A drone's outer-rotor motor needs a spindle to centre its rotating bell and hold it down against 180 N of propeller lift at up to 5,200 rpm. From the spindle's lower end, two bearings of 10 mm bore and 6 mm width start at 0 and 61.5 mm, and the bell's 10 mm bore runs from 69 to 77 mm, with free space above it 20 mm across and up to 86 mm. The bell, magnets and propeller are one assembly, so drive torque does not pass through the spindle; an M5 screw with a washer closes the lower end under the bearing, the bell must draw out for repair, and 7,500 spindles a year will work in damp, dusty air.

Lift tries to pull the bell off upward, so the spindle has a head above it: 14 mm across and 2 mm thick, at 77 mm. The pull then goes down the spindle to the M5 screw, whose washer bears on the lower bearing. Round the threaded hole 59 mm² of steel remains, so 180 N gives only 3 MPa. Fit matters more than strength.

Stainless 303 turns cleanly and needs no coating that would upset the fits. The bearing length is ground to 10 mm, so the bearings slide on. Above 68.7 mm the diameter is 10.03 mm, a press fit in the bell. Because the larger seat is next to the head, the spindle passes both bearings freely and draws out with the bell.

The thread is 12 mm deep in a 16 mm hole. A chamfer at the lower end leads the spindle into the bearings.

CAD program (CadQuery, mm):

```python
"""Motor shaft. Pressed through the bell up to its head, which takes the thrust. Its screw is tightened on its end, and a wave washer under the bell preloads the bearings. Its lower end, the 0 mm of the brief, is drawn at z = 15."""

import cadquery as cq

BASE_Z = 15
BEARING = (10, 22, 6)
BEARING_Z = (BASE_Z, 76.5)
SHAFT_HEAD_D, SHAFT_HEAD_T, SHAFT_PRESS = 14, 2, 0.03
HUB_Z = 90


def turned(profile):
    """Revolves (radius, height) points about the Z axis."""
    return cq.Workplane("XZ").polyline(profile).close().revolve(360, (0, 0), (0, 1))


BASE_TOP = BEARING_Z[1] + BEARING[2]
SHAFT_END, SHAFT_TOP = BASE_Z, HUB_Z + 2 * SHAFT_HEAD_T
SHAFT_SKIN = [
    (BEARING[0] / 2 - 0.5, SHAFT_END),
    (BEARING[0] / 2, SHAFT_END + 0.5),
    (BEARING[0] / 2, BASE_TOP),
    ((BEARING[0] + SHAFT_PRESS) / 2, BASE_TOP + 1.2),
    ((BEARING[0] + SHAFT_PRESS) / 2, HUB_Z + SHAFT_HEAD_T),
    (SHAFT_HEAD_D / 2, HUB_Z + SHAFT_HEAD_T),
    (SHAFT_HEAD_D / 2, SHAFT_TOP),
]
SHAFT_TAP, SHAFT_DRILL = 12, 16

shaft = turned([(0, SHAFT_END)] + SHAFT_SKIN + [(0, SHAFT_TOP)])
bore = turned([
    (0, SHAFT_END),
    (2.5, SHAFT_END),
    (2.5, SHAFT_END + SHAFT_TAP),
    (2.1, SHAFT_END + SHAFT_TAP),
    (2.1, SHAFT_END + SHAFT_DRILL - 0.8),
    (0, SHAFT_END + SHAFT_DRILL),
])

result = shaft.cut(bore)
```
